- Carries 300 A continuously from the lower contact of an outdoor pole-top switch to the conductor clamp.
- Datum: the hinge bolt's axis and the underside of the contact's tail; x toward the blade, z up.
- The tail, 30 mm wide, reaches back to x = −15 round this M10 bolt and presses on the part from above.
- Two ridges, 30.6 mm apart, stand beside the bolt and must keep the part square.
- A steel bracket supports it from below and stands against the blade side of its leg, at x = −20.
- The clamp bears on the leg's other side. Its M10 bolt is at z = −25. A tang on the clamp, 7.4 × 3.4 mm and 2 mm long, sits 13 mm below that bolt and must be held from turning.
- Above z = −30 the swinging blade fitting comes to x = 24.
- 30,000 a year, for 30 years of salt, ice and dirt.

300 A through a short right-angled path calls for copper, and a steel bracket already gives the stiffness. So this is plain ETP strip, pierced and bent in a progressive die, then tinned to keep the contact faces from oxidising.

- **Section:** 30 × 3 mm, or 90 mm², carries 3.3 A/mm². Across an 11.2 mm hole 56 mm² is left, at 5.3 A/mm². Those necks are short and clamped against other metal, which cools them.
- **Width:** 30 mm matches the contact's tail and leaves 0.3 mm on each side between the ridges, so the strap can't slew on its bolt.
- **Flat and leg:** the flat runs to x = 20, clear of the moving blade fitting. The leg hangs to z = −46 behind the bracket.
- **Slot:** 8 × 4 mm, 13 mm below the clamp bolt. It takes the clamp's tang, which at 2 mm long stays within the strap's thickness.

The model, in OpenSCAD:

```openscad
// Terminal strap.

$fn = 96;

SQUARE_HOLE = 11.2;
EDGE_R = 3;
STRAP_W = 30;
STRAP_T = 3;
STRAP_R = 4;
STOP_T = 4;
STOP_X = -18;
LOW_CLAMP = -25;
STRAP_X = STOP_X - (STOP_T + STRAP_T) / 2;
STRAP_LINE = [[20, -STRAP_T / 2], [STRAP_X, -STRAP_T / 2], [STRAP_X, -46]];
SLOT_L = 8;
SLOT_W = 4;
SLOT_DROP = 13;

eps = 0.01;

function arc(centre, radius, from, to, steps = $fn / 4) =
    [for (i = [0:steps])
        let (a = from + (to - from) * i / steps)
        centre + radius * [cos(a), sin(a)]];

// Bent strip along a middle line in XZ: in along x, then down.
module strip(line, thickness, radius, width) {
    t = thickness / 2;
    centre = line[1] + (radius + t) * [1, -1];
    rotate([90, 0, 0])
        linear_extrude(width, center = true)
            polygon(concat(
                [line[0] + [0, t]],
                arc(centre, radius + thickness, 90, 180),
                [line[2] - [t, 0], line[2] + [t, 0]],
                arc(centre, radius, 180, 90),
                [line[0] - [0, t]]
            ));
}

// Rounds a corner at the origin, with the strip on its -x, -y side.
module corner_cut(radius, thickness) {
    linear_extrude(thickness + 2 * eps, center = true)
        translate([-radius, -radius])
            difference() {
                square(radius + eps);
                circle(radius);
            }
}

// The two short edges at each end of the strip.
module end_corners(line, thickness, width) {
    for (side = [0, 1])
        mirror([0, side, 0]) {
            translate([line[0][0], width / 2, line[0][1]])
                corner_cut(EDGE_R, thickness);
            translate([line[2][0], width / 2, line[2][1]])
                rotate([0, 90, 0])
                    corner_cut(EDGE_R, thickness);
        }
}

module slot(length, width) {
    hull()
        for (s = [-1, 1])
            translate([s * (length - width) / 2, 0])
                circle(d = width);
}

x = STRAP_LINE[1][0];
z = STRAP_LINE[1][1];

difference() {
    strip(STRAP_LINE, STRAP_T, STRAP_R, STRAP_W);
    end_corners(STRAP_LINE, STRAP_T, STRAP_W);
    for (p = [[0, 0, z], [x, 0, LOW_CLAMP]])
        translate(p)
            cube(SQUARE_HOLE, center = true);
    translate([x, 0, LOW_CLAMP - SLOT_DROP])
        rotate([90, 0, 90])
            linear_extrude(2 * STRAP_T, center = true)
                slot(SLOT_L, SLOT_W);
}
```
